The upper flank of our vehicle needs a cover, 120 a year. Heights are from the floor, depths from the outer skin, lengths from the cover's middle.

It lies on a steel roof at 545 mm, with M6 threads at ±150 and ±450 mm, 63 mm deep. The body ends at 550 mm, and the roof must stay free from 75 mm depth inward. Corner covers begin at ±512 mm.

Below hangs a 2 mm panel, its face 42 mm deep and its top edge at 358 mm. Its M5 screws, at 0 and ±285 mm and 348 mm high, are driven from outside and need something to hold them.

A stick-on LED strip, 1,000 × 10 mm, runs at 505 mm height behind a diffuser, with its lead at +485 mm. People lean on the vehicle: take 250 N inward at the panel's screws. The shorter end covers should match in section.

Everything on this cover runs straight from end to end: roof flange, light groove, skin and panel seat. An extrusion in 6063 makes them all at once, and the end covers can be sawn from the same bar, so one die serves both. Folded sheet would need a separate light channel and a separate panel rail.

The flange is 5 mm thick and ends 73 mm deep. The skin is 3 mm. A push of 250 N at 348 mm height bends it with 250 × 197 = 49 Nm. Over the 300 mm between screws that gives 49,000/450 = 109 MPa, below the alloy's yield of about 170 MPa.

The groove is 20 mm high, and its floor lies 26 mm behind the outer skin, so the LEDs sit back from the diffuser. At the bottom a 5 mm flange takes pressed-in M5 nuts behind the panel. The bar is cut to 1,020 mm, which leaves a 2 mm seam at each corner. The sawn edges are broken by 0.3 mm, because hands meet them.

CAD program (CadQuery, mm):

```python
"""Side cover."""

import cadquery as cq

BODY_TOP = 550
SIDE_SEAM = 510
SCOOP_BLEND = 10
FLANGE_T = 5
FLANGE_DEPTH = 73
COVER_SCREW_DEPTH = 63
PANEL_DEPTH = 42
PANEL_T = 2
PANEL_SCREW_Z = 348
STRIP_Z, STRIP_FLOOR = 505, 26
COVER_SECTION = [(FLANGE_DEPTH, BODY_TOP), (47, BODY_TOP, 8), (14.5, 515, 0.5), (STRIP_FLOOR, 515), (STRIP_FLOOR, 495), (9.4, 495, 0.5), (0, 460, 40),
                 (0, 386, SCOOP_BLEND), (42, 360), (44, 360), (44, 341), (49, 341), (49, 363), (43, 363), (3, 387.7, SCOOP_BLEND - 3), (3, 459.6, 37), (11.7, 492),
                 (29, 492), (29, 518), (21.5, 518), (46.5, 545), (FLANGE_DEPTH, 545)]
SIDE_COVER_SCREWS = [-450, -150, 150, 450]
SIDE_PANEL_SCREWS = [-285, 0, 285]
STRIP_LEAD_X = SIDE_SEAM - 25
CLEAR = {3: 3.4, 4: 4.5, 5: 5.5, 6: 6.6, 8: 9, 10: 11, 12: 13.5}
CLINCH = {4: (5.4, 7.9), 5: (6.4, 8.7)}
SHEET_BREAK = 0.3


def upright(depth):
    """A plane parallel to a face of the body: x to the right, y up, z outward."""
    return cq.Workplane("XZ", origin=(0, depth, 0))


def outline(corners):
    """A sketch through corners (x, y) or (x, y, radius)."""
    points = [c[:2] for c in corners]
    sketch = cq.Sketch().polygon(points + points[:1])
    for x, y, radius in (c for c in corners if len(c) > 2):
        sketch = sketch.reset().vertices(cq.selectors.NearestToPointSelector((x, y, 0))).fillet(radius)
    return sketch.reset()


def holes(body, place, spots, diameter, depth):
    """Holes that go down from a plane."""
    return body.cut(place.pushPoints(spots).circle(diameter / 2).extrude(-depth))


cover = cq.Workplane("YZ").workplane(offset=-SIDE_SEAM).placeSketch(outline(COVER_SECTION)).extrude(2 * SIDE_SEAM)
cover = holes(cover, cq.Workplane("XY", origin=(0, COVER_SCREW_DEPTH, BODY_TOP)), [(x, 0) for x in SIDE_COVER_SCREWS], CLEAR[6], FLANGE_T)
cover = holes(cover, upright(PANEL_DEPTH + PANEL_T), [(x, PANEL_SCREW_Z) for x in SIDE_PANEL_SCREWS], CLINCH[5][0], FLANGE_T)
cover = cover.faces("<X or >X").edges().chamfer(SHEET_BREAK)
cover = holes(cover, upright(STRIP_FLOOR), [(STRIP_LEAD_X, STRIP_Z)], 7, 3)  # the LED strip's lead is potted here

result = cover
```
